A camera mast stands on a robot's 3 mm steel deck cover, and a snagged branch can put 100 N m on its foot. This part spreads that load under the cover.

From the mast's axis, six M8 bolts lie on an 84 mm circle, one of them straight ahead. They screw into blind nuts fitted from below, each with a 12 mm spigot and a 16 mm shoulder. Stiffening ribs cross the cover ahead and behind, with 121 mm between their faces, and stringers run along both sides, 106 mm apart. A cable connector passes through on the axis, held under the cover by a nut 24 mm across flats that a socket spanner must reach. Water must not creep in from above. One is needed per robot, 100 a year.

On six bolts at 42 mm radius, 100 N m gives 2 × 100/(6 × 0.042), about 800 N on the worst one. That bolt is 18.5 mm from the nearest rib. The cover alone would flex there, so I add an 8 mm plate, which is (8/3)³, or 19 times, as stiff as the 3 mm sheet. Over a 40 mm width it sees about 35 MPa, so mild steel is enough.

The plate is laser cut to 106 x 121 mm, so that it meets ribs and stringers on all four sides and can be welded to them. The bolts' pull then goes into the deep sections and not into the sheet. The corners have 10 mm radii.

The six holes are 12.3 mm, which locate the nuts by their spigots and leave the shoulders to bear underneath. The 46 mm middle hole leaves 9 mm round the connector nut's corners for a socket, and still nearly 13 mm of metal to the bolt holes. Water can still run down the bolt holes and past the spigots, so each nut is welded to the plate right round its shoulder. Welds round the outside and in the middle hole close the rest of the joint.

The part in build123d (millimetres):

```python
"""Mast pad."""

import math
from build123d import *

WALL = 3
WALL_BOSS = ((12, 2.3), (16, 16.7))
BOSS_PLAY = 0.3
FOOT_D = 106
FOOT_PCD = 84
MAST_BOLTS = 6
MAST_PAD_T = 8
MAST_PAD_HOLE = 46
DECK_RIB_OFFSET = 62


def ring_of(count, pcd, start=90):
    return [(pcd / 2 * math.cos(a), pcd / 2 * math.sin(a)) for a in (math.radians(start + 360 * k / count) for k in range(count))]


def holes(d, spots):
    """Round holes in the sketch that is open."""
    with Locations(*spots):
        Circle(d / 2, mode=Mode.SUBTRACT)


WALL_BOSS_HOLE = WALL_BOSS[0][0] + BOSS_PLAY

with BuildPart() as pad:
    with BuildSketch():
        RectangleRounded(FOOT_D, 2 * DECK_RIB_OFFSET - WALL, 10)
        holes(MAST_PAD_HOLE, [(0, 0)])
        holes(WALL_BOSS_HOLE, ring_of(MAST_BOLTS, FOOT_PCD))
    extrude(amount=MAST_PAD_T)

result = pad.part
```
